Two of these plates do the gripping in each bench vise, one on each jaw, so 8,000 are needed a year.

- Seat: a flat on the jaw, about 100 mm wide and 13 high, 10 mm behind the plane where the two plates meet.
- Ledge: the plate's lower edge rests on it, 6 mm deep from the seat. Heights count from here.
- Screws: two M5 x 16 countersunk, heads 11.2 mm across with a 90 degree cone, 60 mm apart and 7.5 mm up. They must not touch the work.
- Load: 10 kN of clamping, on steel work that may be rough or hard.
- The face must hold work against filing and sawing, resist wear, and be replaceable with a hex key.

Wear on a small, simple piece calls for a tool steel that hardens through: O1. The plate is sawn from flat bar, then serrated, drilled and countersunk while soft. After hardening, the back and edges are ground so that it sits flat.

Seat and meeting plane fix the thickness at 10 mm, and the jaw fixes the length at 100. I make it 18 mm high, so it stands 5 mm above the seat and work can be gripped above the jaw itself. That strip has no backing, which is the price.

The face has two sets of 90 degree grooves, 0.5 mm deep, crossing at 45 degrees to the edges and 4 mm apart along them. They leave small diamonds that grip in every direction, and they run out at the edges, so the cutter passes straight through. The countersinks are 12 mm wide, which puts the screw heads 0.4 mm below the face.

The model, in FreeCAD:

```python
"""Jaw plate. Gripping face on z = 0, lower edge on y = 0."""

import FreeCAD as App
import Part
from FreeCAD import Vector
from math import cos, radians

JAW_W = 100
PLATE_T = 10
PLATE_W = 18
TOOTH_PITCH, TOOTH_DEPTH, TOOTH_GROOVES = 4, 0.5, 29  # diamond serration
FIX_SPAN = 60
FIX_UP = 7.5
FIX_CLEAR_D = 5.5
FIX_SINK_D = 12
FIX_Y = (-FIX_SPAN / 2, FIX_SPAN / 2)

plate = Part.makeBox(JAW_W, PLATE_W, PLATE_T, Vector(-JAW_W / 2, 0, -PLATE_T))

profile = Part.makePolygon([
    Vector(-TOOTH_DEPTH, -JAW_W, 0),
    Vector(0, -JAW_W, -TOOTH_DEPTH),
    Vector(TOOTH_DEPTH, -JAW_W, 0),
    Vector(0, -JAW_W, TOOTH_DEPTH),
    Vector(-TOOTH_DEPTH, -JAW_W, 0),
])
groove = Part.Face(profile).extrude(Vector(0, 2 * JAW_W, 0))
spacing = TOOTH_PITCH * cos(radians(45))

for way in (-1, 1):
    grooves = []
    for i in range(TOOTH_GROOVES):
        tool = groove.translated(Vector((i - (TOOTH_GROOVES - 1) / 2) * spacing, 0, 0))
        tool = tool.rotated(Vector(0, 0, 0), Vector(0, 0, 1), 45 * way)
        grooves.append(tool.translated(Vector(0, PLATE_W / 2, 0)))
    plate = plate.cut(grooves)

result = plate
for x in FIX_Y:
    hole = Part.makeCylinder(FIX_CLEAR_D / 2, PLATE_T, Vector(x, FIX_UP, -PLATE_T))
    # 90 degree countersink, as deep as its radius
    sink = Part.makeCone(
        0, FIX_SINK_D / 2, FIX_SINK_D / 2, Vector(x, FIX_UP, -FIX_SINK_D / 2)
    )
    result = result.cut(hole.fuse(sink))

Part.show(result)
```
